Turns a lead screw's rotation into the push and pull of an actuator's rod.
- Screw: polished steel, Tr12 × 2, greased, 74 rpm under load.
- Force: 2500 N both ways at 20% duty, 4500 N in a jam.
- Rod: a tube of Ø20 with a square end, tapped M17 × 1 to 14.5 mm deep, bore Ø16 beyond. It must run true with the screw.
- A plastic guide, 6.9 mm long, is moulded round the nut's rear end and keeps it from turning against 5.3 N m.
- A stop of Ø15.7 on the screw's tip can strike the nut's front end.
- Behind the rod's end there is 9 mm of room.
- The load must not drive the screw back with the power off, so friction must not fall below 0.06.
- −40 to 85 °C; 40,000 a year.

The thread slides under load, so the nut is phosphor bronze, which wears well on polished steel. Greased, the pair has a friction of 0.08 or more, enough to hold the load.

The nut is 21.4 mm long. With the chamfers off, about 9.3 turns carry: 2500/(π × 11 × 1 × 9.3) = 8 MPa on the flanks, and 14 MPa in a jam.

A nose of 13 mm is screwed into the rod, up to a flange of 20 mm. Push goes straight from the flange to the rod's end, and pull through the M17 thread. A relief of 2 mm before the flange lets the rod seat squarely. Nose and both threads are cut in one chucking, so rod and screw run true to each other.

Behind the 1.5 mm flange, a body of 17 mm is knurled to grip the moulded guide. Nut and flange end 8.4 mm behind the rod's end, within the 9 mm allowed.

CAD program (FreeCAD, mm):

```python
"""Drive nut. Bronze. Origin on its nose, which is screwed into the rod up to the flange; the body behind is drawn smooth, and must be knurled for the guide."""

import math
import FreeCAD as App
import Part
from FreeCAD import Vector

ROD_D = 20
ROD_THREAD = 17
LEAD = 2
NUT_MAJOR = 12.5
NUT_BORE = 10
FLANK, THREAD_ROOT, THREAD_PLAY = 15, 0.6, 0.15
NUT_Z, NUT_NOSE, NUT_FLANGE, NUT_L, NUT_RELIEF = 21, 13, 1.5, 21.4, (15.6, 2)  # relief: diameter and width


def slope(angle):
    return math.tan(math.radians(angle))


def turned(profile):
    """The half section of a round piece about Z, through (radius, z)."""
    points = [Vector(r, 0, z) for r, z in profile]
    return Part.makePolygon(points + points[:1])


def thread_groove(root_r, root_w, open_r, turns):
    """A trapezoidal groove of whole turns, the middle of its start on +X at z = 0."""
    open_w = root_w + 2 * abs(open_r - root_r) * slope(FLANK)
    section = turned([(root_r, -root_w / 2), (open_r, -open_w / 2), (open_r, open_w / 2), (root_r, root_w / 2)])
    path = Part.makeLongHelix(LEAD, turns * LEAD, root_r, 0)
    return Part.Wire(path.Edges).makePipeShell([section], True, True)


threaded = True

nose, flange, back = ROD_THREAD / 2, ROD_D / 2, NUT_NOSE + NUT_FLANGE
bore, mouth, relief, thread_end = NUT_BORE / 2, NUT_MAJOR / 2 + 0.1, NUT_RELIEF[0] / 2, NUT_NOSE - NUT_RELIEF[1]
section = turned([(bore, mouth - bore), (mouth, 0), (nose - 0.7, 0), (nose, 0.7), (nose, thread_end), (relief, thread_end), (relief, NUT_NOSE), (flange, NUT_NOSE), (flange, back),
                  (nose, back), (nose, NUT_L), (mouth, NUT_L), (bore, NUT_L - mouth + bore)])
nut = Part.Face(section).revolve(Vector(0, 0, 0), Vector(0, 0, 1), 360)
if threaded:
    groove = thread_groove(NUT_MAJOR / 2, THREAD_ROOT + THREAD_PLAY, NUT_BORE / 2 - 0.3, round(NUT_L / LEAD) + 2)
    nut = nut.cut(groove.translated(Vector(0, 0, -0.5 * LEAD - NUT_Z % LEAD)))

result = nut
Part.show(result)
```
